- Keeps a thin aperture disc at its distance from a glass doublet inside a lens cell, and clamps the disc flat.
- Datum: the disc's rear face, z = 0.
- Cell bore: 12.04 mm.
- Disc: 11.8 mm across, 0.2 mm thick, backed by a shoulder with an 8 mm opening.
- Doublet: 12 mm across. Its front is hollow inside 10.2 mm and flat outside that, with the flat at z = 16.72.
- Light widens from 3.3 mm at the disc to about 7 mm at the glass.
- It is dropped in by hand and must not jam. It carries only light clamping.
- Reflections must be kept low. The yearly need is 1,000.

Length is what matters here: 16.72 mm from disc to glass. Both ends are turned square, because one flattens the disc and the other seats the doublet.

The outside is 11.98 mm, which leaves 0.06 mm in the bore before anodising, enough to drop in without jamming over its length. The bore is 10.2 mm. It meets the glass where its flat begins and stays well outside the 7 mm light cone, so little light strikes the wall. The wall is 0.89 mm thick.

The outer edges are broken by 0.2 mm so that they don't scrape the cell. The inner edges stay sharp, to keep the full width of the seats.

It is turned from aluminium 6061-T6 and anodised black, which suits the low clamping load.

CAD program (CadQuery, mm):

```python
"""Stop spacer."""

import math
import cadquery as cq


def sag(radius, d):
    """How far a spherical face lies behind its vertex at diameter d."""
    return radius - math.copysign(math.sqrt(radius**2 - d**2 / 4), radius)


EDGE = 0.2
REAR_D = 12
REAR_CLEAR = 10.2
STOP_X = 105.1
STOP_T = 0.2
REAR_DOUBLET_X = 122.2
REAR_DOUBLET_R = (-72, 23.5, -21.5)
PLAY, FIT = 0.04, 0.06  # of glass, and of metal pilots before anodising, in their bores
STOP_SPACER_X = STOP_X + STOP_T
STOP_SPACER_L = REAR_DOUBLET_X + sag(REAR_DOUBLET_R[0], REAR_CLEAR) - STOP_SPACER_X


def half_section(outside, inside, plane="XZ"):
    """Half of a turned piece, from (diameter, z) points that run from front to rear."""
    return cq.Workplane(plane).polyline([(d / 2, z) for d, z in outside + inside[::-1]]).close()


def spacer_section(glass_d, clear, length):
    """Outside and inside of a spacer; its flat ends seat the disc and the glass, and their inner edges stay sharp."""
    d = glass_d + PLAY - FIT
    return [(d - 2 * EDGE, 0), (d, EDGE), (d, length - EDGE), (d - 2 * EDGE, length)], [(clear, 0), (clear, length)]


STOP_SPACER = spacer_section(REAR_D, REAR_CLEAR, STOP_SPACER_L)

spacer = half_section(*STOP_SPACER).revolve(360, (0, 0, 0), (0, 1, 0))

result = spacer
```
